The remote control of a toy dog is a 75 mm ball with keys on its front. This part is its rear half. 100,000 a year; it will be thrown and dropped.

Datum: the ball's centre; z toward the keys, y up.

- Front half: meets this one at z 0, with a 1.8 mm wall.
- Circuit board: 67 mm across, underside at z 8. Three 2.6 × 10 mm screws come from behind on a 29.6 mm radius, at 0, 144 and 216 degrees from x. There, 4 mm spigots of the front half stand 0.9 mm out of the board.
- Cell holder: 24.5 × 52 × 12 mm, long side along y, open to the back, glued in. Two solder tags point forward at x ±5.75, y 23.5.
- Door: fits the ball's skin. Two M2.5 screws at x ±17, y 0, with seats at z −26; they are opened for every change of cells. A clip on each screw, 4.5 mm across and 0.5 mm thick, lies on the door's inside and keeps the screw on the door. The door's gate is at one of its x ends, at y 0, and the door may go in either way round.
- The ball must stand still on a table, 70 mm high.

Half a ball is naturally a straight-draw moulding, so this is ABS with a 1.8 mm wall, parted at the middle. A flat 32.5 mm below the centre lets it stand, and gives the height of 70 mm. It has no draft: if it rose by 0.55° from the seam in each half, the ball would lean on one half and rock by 1.1° when touched. The front half's designer is asked for the same flat, 32.5 mm below the centre and without draft. It is only 19 mm long in each half, and the ABS shrinks away from the mould there. Inside, where the ABS shrinks onto the core, the 0.55° stays, and the wall behind the flat grows from 1.8 mm at the seam to 2.0 mm.

The cells need a room of their own that a child cannot reach past. A bay of 25.4 × 53 mm, with its floor at z −8.5, takes the holder with about 0.5 mm round it. Two 2.4 mm holes pass the tags to the board's side.

The three screws sit in deep wells that rise past the seam to z 8. Their ends carry the board, and recesses of 4.2 mm take the front half's spigots. The board is thus clamped and centred by the same screws that close the ball.

Door screws that are used often would wear out threads in ABS. Posts behind both seats hold brass inserts, 3.5 × 4 mm. These are set from inside against a 3.5 mm shoulder, so the screws pull them tighter. Their holes are 3.2 mm wide, so the inserts, pressed in hot, bite 0.15 mm into the ABS all round. In holes of 3.5 mm they would find no ABS to grip and turn with the screws.

The part in CadQuery (millimetres):

```python
"""Ball back."""

import math
import cadquery as cq

WALL = 1.8  # body shells
THIN = 1.5  # walls of the bay
DRAFT = 0.7
GATE_ROOM = 0.6  # free in front of a gate, for its vestige
INSIDE_R, ROOT_ROUNDING = 0.8, 0.4  # inside corners: where two walls meet; at ribs, and where a mating part comes close
LONG_SCREW, SHORT_SCREW = 2.6, 2.2  # tapping screws
CLEAR = {LONG_SCREW: 2.8, SHORT_SCREW: 2.4}
RECESS = {LONG_SCREW: 5.4, SHORT_SCREW: 4.7}  # room for a head
WELL_WALL = 1.3
WELL_FLOOR = 2.4
SPIGOT_D, SPIGOT_H = 4.0, 0.9  # a post's end nests in the well that it meets
PLAY = 0.1
DOOR_SCREW = 2.5
DOOR_CLIP = (1.9, 4.5, 0.5)  # DIN 6799 1.9 as groove, outside, thick: on the neck, it keeps the screw on its door
INSERT_D, INSERT_L, INSERT_SHOULDER = 3.5, 4, 3.5  # brass insert M2.5 x 4, set from inside so that the screw draws it against the shoulder
INSERT_HOLE = 3.2  # narrower than the insert, which is pressed in hot and grips the ABS
HOLDER_TAGS = ((5.75, 23.5), (-5.75, 23.5))


def polar(origin, reach, angle):
    return (origin[0] + reach * math.cos(math.radians(angle)), origin[1] + reach * math.sin(math.radians(angle)))


BALL_R, BALL_FLAT = 37.5, 32.5
BALL_BOARD_Z = 8
BALL_POST_R = 29.6
BALL_SCREWS = (0, 144, 216)
BALL_BAY, BALL_BAY_Z, BALL_DOOR_X, BALL_DOOR_SEAT = (25.4, 53), -8.5, 17, -26
UP = (0, 0, 1)
DOWN = (0, 0, -1)


def peg(at, way, d, length, draft=DRAFT):
    """A round post or hole, d across at its start, that grows along way by the draft."""
    at, way = cq.Vector(at), cq.Vector(way)
    if draft:
        end_r = d / 2 + length * math.tan(math.radians(draft))
        return cq.Workplane(obj=cq.Solid.makeCone(d / 2, end_r, length, at, way))
    return cq.Workplane(obj=cq.Solid.makeCylinder(d / 2, length, at, way))


def slab(at, wide, high, length, corner, draft=DRAFT):
    """A pocket, wide by high at its start, that grows downward by the draft."""
    x, y, z = at
    grown = length * math.tan(math.radians(draft))
    outline = cq.Sketch().rect(wide + 2 * grown, high + 2 * grown).vertices().fillet(corner + grown)
    return cq.Workplane("XY", origin=(x, y, z - length)).placeSketch(outline).extrude(length, taper=draft)


def well(at):
    """The tube round a sunk screw, from the joint toward the outside."""
    return peg(at, DOWN, RECESS[LONG_SCREW] + 2 * WELL_WALL, 45)


def well_holes(at):
    x, y, z = at
    return [
        peg((x, y, z - WELL_FLOOR), DOWN, RECESS[LONG_SCREW], 60),
        peg(at, DOWN, CLEAR[LONG_SCREW], WELL_FLOOR, 0),
        peg(at, DOWN, SPIGOT_D + 2 * PLAY, SPIGOT_H + PLAY, -5),
    ]


def insert_post(seat):
    """Stands on the inside of a door's seat."""
    x, y, z = seat
    high = INSERT_SHOULDER + INSERT_L
    return peg((x, y, z + high), DOWN, 2 * INSERT_D, high - THIN / 2)


def insert_holes(seat):
    """Room for the screw's clip, for its thread, and for the insert."""
    x, y, z = seat
    return [
        peg(seat, UP, DOOR_CLIP[1] + 4 * PLAY, DOOR_CLIP[2] + PLAY, 0),
        peg(seat, UP, DOOR_SCREW + 2 * PLAY, INSERT_SHOULDER, 0),
        peg((x, y, z + INSERT_SHOULDER), UP, INSERT_HOLE, INSERT_L, 0),
    ]


def door_notch(at):
    """In the edge of a door's opening, over the door's gate."""
    return slab(at, 2 * (GATE_ROOM - PLAY), 2.4, 6, 0.3)


def ball_body(wall=0.0):
    """The ball with the flat that it stands on. Only inside is the flat drafted, away from the seam: outside, the ball would rock."""
    lean = math.radians(0.55 if wall else 0)
    flat = cq.Plane(origin=(0, wall - BALL_FLAT, 0), xDir=(1, 0, 0), normal=(0, -math.cos(lean), -math.sin(lean)))
    beyond = cq.Workplane(flat).rect(200, 200).extrude(100)
    return cq.Workplane("XZ").sphere(BALL_R - wall).cut(beyond)


def on_ball(angle, z):
    return (*polar((0, 0), BALL_POST_R, angle), z)


def ball_bay(wall=0.0):
    """The holder's bay and the steps for the door's screws, open to the back."""
    room = slab((0, 0, BALL_BAY_Z + wall), BALL_BAY[0] + 2 * wall, BALL_BAY[1] + 2 * wall, 32, 1 + wall, 0.55)
    room = room.faces(">Z").edges().fillet(ROOT_ROUNDING + wall)
    steps = slab((0, 0, BALL_DOOR_SEAT + wall), 2 * (BALL_DOOR_X + 4.3 + wall), 8.6 + 2 * wall, 14, 2 + wall, 0.55)
    return room.union(steps)


def at_bay_root(edge):
    """Whether an edge is where the bay's walls meet the inside of the ball, not the ball's rim or its flat."""
    middle = edge.positionAt(0.5)
    return abs(middle.Length - (BALL_R - WALL)) < 0.01 and middle.z < -1 and middle.y > -29


joints = [on_ball(a, BALL_BOARD_Z) for a in BALL_SCREWS]
door_seats = [(way * BALL_DOOR_X, 0, BALL_DOOR_SEAT) for way in (1, -1)]
inside = ball_body(WALL / 2)  # features end halfway through the wall

front = cq.Workplane("XY").box(100, 100, 50, centered=(True, True, False))
shell = ball_body().cut(ball_body(WALL)).cut(front)
shell = shell.union(ball_bay(THIN).intersect(inside))
shell = shell.edges().filter(at_bay_root).fillet(INSIDE_R)

for at in joints:
    shell = shell.union(well(at).intersect(inside))
for seat in door_seats:
    shell = shell.union(insert_post(seat))

shell = shell.cut(ball_bay())
for way in (1, -1):
    shell = shell.cut(door_notch((way * (BALL_DOOR_X + 4.3), 0, BALL_DOOR_SEAT - 2)))
for seat in door_seats:
    for hole in insert_holes(seat):
        shell = shell.cut(hole)
for at in HOLDER_TAGS:
    shell = shell.cut(peg((*at, BALL_BAY_Z), UP, 2.4, THIN, 0))
for at in joints:
    for hole in well_holes(at):
        shell = shell.cut(hole)

result = shell
```
